- Running face of an air pad. Four such pads carry a steel balance mass that slides up to 26 mm each way.
- Above it: a lapped stainless runway on the mass, 162 mm long along the travel. Screw recesses leave a clear way 120 mm wide. At mid travel, runway and pad share one centre.
- Below it: a steel pad body, which can follow the face's outline. Air at 4.5 bar arrives in a groove 2 mm wide, which runs round a rectangle of 88 mm along the travel by 98 mm across, about the same centre.
- The face must meter this air into an even film of 10 µm.
- Load: 2450 N of weight (estimated), and 610 N m / 0.944 m / 2 = 320 N from the recoil's couple; about 2800 N.
- Without air the mass settles on the face, which must not score the runway.
- 48 a year.

Porous graphite answers both demands on this face. Its pores meter the air, and it can touch down on the steel without scoring it.

The outline is as large as the runway allows. Along the travel it measures 108 mm: at full recoil its edge is 54 + 26 = 80 mm from the runway's centre, and the runway ends at 81 mm. Across, 118 mm leaves 1 mm to the screw recesses on each side. The load then needs 2800 N / 12,700 mm² = 0.22 N/mm², or 2.2 bar, about half the supply.

The face is a plain slab, 3 mm thick: a hollow beside the film would let the air pulsate and the pad hammer.

It is milled, then glued to its body with stock on the running side. Grinding and lapping follow on the pad, which removes any unevenness of the glue. Glue also seals the edges, so that air leaves only into the film.

CAD program (CadQuery, mm):

```python
"""Mass pad face."""

import cadquery as cq

FACE_T = 3
LENGTH, WIDTH = 108, 118
MARGIN = 10  # from the side to the groove

result = (
    cq.Workplane("XY")
    .rect(LENGTH, WIDTH)
    .extrude(FACE_T)
    .edges("|Z")
    .fillet(MARGIN - 4)
)
```
